A fixed steel pin carries two gears in a servo, and each of its ends is held in a housing of glass-filled nylon. We need the piece that goes between pin and nylon, the same at both ends.

- Pin: 2.0 mm h6, hardened. It must slide out by hand for service.
- The pin's end can reach 2.0 mm behind the face that the gears run against.
- Side load: up to 220 N per end for a few seconds.
- The gears' steel ends rub on this piece and must stay clear of the nylon.
- Housing bosses: 6.2 mm across, with blind seats that can be moulded to suit.
- Greased, dusty surroundings.
- Number: 100,000 a year.

Set directly in nylon, the pin would press with 220 / (2 × 2) = 55 MPa. A bush of 4.0 mm outside diameter spreads the load. To keep the gears off the nylon, its seats are 1.85 mm deep at one end of the pin and 1.65 mm at the other, so it stands 0.15 and 0.35 mm proud. Less the 0.2 mm chamfer, at least 1.45 mm of it bears: 220 / (4 × 1.45) = 38 MPa, about a third less. That still leaves 1.1 mm of boss round it.

Brass turns fast from bar, which matters at 100,000 a year, and its flat end makes a good greased thrust face for steel gears. Length is 2.0 mm, just what the pin's end needs.

The bore is 2.01 mm, so the pin slips in and out by hand with little tilt. It has a 0.1 mm lead-in at both ends. Only one outer edge is chamfered, by 0.2 mm, to start the bush in its seat. The other end keeps its full face for the gears.

CAD program (build123d, mm):

```python
"""Pin bush."""

from collections import namedtuple
from build123d import *

CENTRE_PIN_D = 2.0
SEAT_PLAY = 0.01
Bush = namedtuple("Bush", "d bore length")
CENTRE_BUSH = Bush(4.0, CENTRE_PIN_D + SEAT_PLAY, 2.0)
BUSH_CHAMFER = 0.2
BREAK = 0.1  # lead-in at each end of the bore
UP = (Align.CENTER, Align.CENTER, Align.MIN)


def turned(*points):
    """Half section (radius, z) of a round piece."""
    with BuildSketch(Plane.XZ) as section:
        Polygon(*points, align=None)
    return section.sketch


def pin_bore(d, length):
    """A reamed bore with a lead-in at each end."""
    r = d / 2
    with BuildPart() as bore:
        revolve(turned((0, 0), (r + BREAK, 0), (r, BREAK), (r, length - BREAK), (r + BREAK, length), (0, length)), Axis.Z)
    return bore.part


size = CENTRE_BUSH

with BuildPart() as bush:
    Cylinder(size.d / 2, size.length, align=UP)
    chamfer(bush.edges().sort_by(Axis.Z)[0], BUSH_CHAMFER)
    add(pin_bore(size.bore, size.length), mode=Mode.SUBTRACT)

result = bush.part
```
